This part joins a bronze worm wheel to the 14 mm shaft of a crawler's camera lift, and must let the wheel slip at 25 N·m when the camera hits something; 120 a year, greased, in dry gas. From the wheel's middle plane, the wheel fills 6 mm each way with a plain 26 mm bore, and on the plus side follow a 3 mm washer that may not turn on this part, a disc spring (45 x 22.4 mm, 2.95 mm high as fitted) pressing with 5.7 kN, and an M22 x 1 nut 6 mm high. The shaft's key is 4 mm wide, stands 1.5 mm proud and runs from −10.5 to 21.5 mm; a sensor starts at −13 mm and a wall at 37 mm, and the worm, 21 mm across, crosses 33 mm from the shaft's axis.

The wheel is clamped between a flange on the hub and the washer, which gives two friction faces: 5,700 N × 2 × 0.125 × 17.8 mm = 25 N·m. The hub is turned from 42CrMo4, with a broached keyway.

- **Flange:** 45 mm across, so it backs the wheel almost out to its teeth, yet it passes the worm by 1.7 mm.
- **Journal:** 25.96 mm, on which the wheel can turn.
- **Flats:** 23 mm across, from 5.5 to 8.9 mm. They hold the washer from turning and end 0.1 mm short of its outer face, so the spring always presses on the washer and never on the hub.
- **Thread:** M22 x 1, ending at 18.5 mm, just past the nut.
- **Collar:** 20.5 mm across, for an M3 set screw that fixes the hub along the shaft.

The thinnest wall is 1.2 mm, at the keyway's corners. The thread's relief has about 172 mm² left, so the spring pulls it with 33 MPa.

The model, in OpenSCAD:

```openscad
// Limiter hub.
// The lift's wheel turns on it between the flange and a keyed washer. The disc spring presses with 5.7 kN, and the wheel slips at 25 N m.

$fn = 96;
eps = 0.01;

BREAK = 0.3;  // chamfers: a broken edge, a lead-in
LEAD = 0.5;
SLIP = 0.04;
DISC_SPRING_D = 45;  // the lift's disc spring, outside
END_PLAY = 0.1;
SHAFT_D = 14;
WHEEL_KEY = [4, 32, 5.5];
LIFT_FACE = 12;  // the lift's torque limiter
LIMITER_D = 26;
LIMITER_FLATS = 23;
LIMITER_T = 3;
LIMITER_THREAD = [22, 1];
LIMITER_HUB = [-11.5, 24];
LIMITER_COLLAR = [20.5, 18.5];
LIMITER_SCREW = 21.2;
KEY_DEPTH = 1.8;  // DIN 6885: in the hub
LIMITER_FLAT_RUN = [LIFT_FACE / 2 - 0.5, LIFT_FACE / 2 + LIMITER_T - END_PLAY];

start = LIMITER_HUB[0];
end = LIMITER_HUB[1];
collar = LIMITER_COLLAR[0];
thread_end = LIMITER_COLLAR[1];
shoulder = LIMITER_FLAT_RUN[1];
flange = DISC_SPRING_D;

// The thread's relief groove, from its shoulder on
relief_d = LIMITER_THREAD[0] - 1.4 * LIMITER_THREAD[1];
relief_end = shoulder + max(1.1, 1.6 * LIMITER_THREAD[1]);

module body() {
    rotate_extrude()
        polygon([
            [SHAFT_D / 2, start + LEAD],
            [SHAFT_D / 2 + LEAD, start],
            [flange / 2 - LEAD, start],
            [flange / 2, start + LEAD],
            [flange / 2, -LIFT_FACE / 2 - BREAK],
            [flange / 2 - BREAK, -LIFT_FACE / 2],
            [(LIMITER_D - SLIP) / 2, -LIFT_FACE / 2],
            [(LIMITER_D - SLIP) / 2, shoulder],
            [relief_d / 2, shoulder],
            [relief_d / 2, relief_end],
            [LIMITER_THREAD[0] / 2, relief_end],
            [LIMITER_THREAD[0] / 2, thread_end - LEAD],
            [LIMITER_THREAD[0] / 2 - LEAD, thread_end],
            [collar / 2, thread_end],
            [collar / 2, end - BREAK],
            [collar / 2 - BREAK, end],
            [SHAFT_D / 2 + LEAD, end],
            [SHAFT_D / 2, end - LEAD]
        ]);
}

module flats() {
    for (side = [0, 1])
        mirror([0, side, 0])
            translate([-flange / 2, LIMITER_FLATS / 2, LIMITER_FLAT_RUN[0]])
                cube([flange, (flange - LIMITER_FLATS) / 2, LIMITER_FLAT_RUN[1] - LIMITER_FLAT_RUN[0] + eps]);
}

module keyway() {
    translate([0, -WHEEL_KEY[0] / 2, start - eps])
        cube([SHAFT_D / 2 + KEY_DEPTH, WHEEL_KEY[0], end - start + 2 * eps]);
}

difference() {
    body();
    flats();
    keyway();
    // M3
    translate([0, 0, LIMITER_SCREW])
        rotate([-90, 0, 0])
            cylinder(d = 3, h = collar / 2 + eps);
}
```
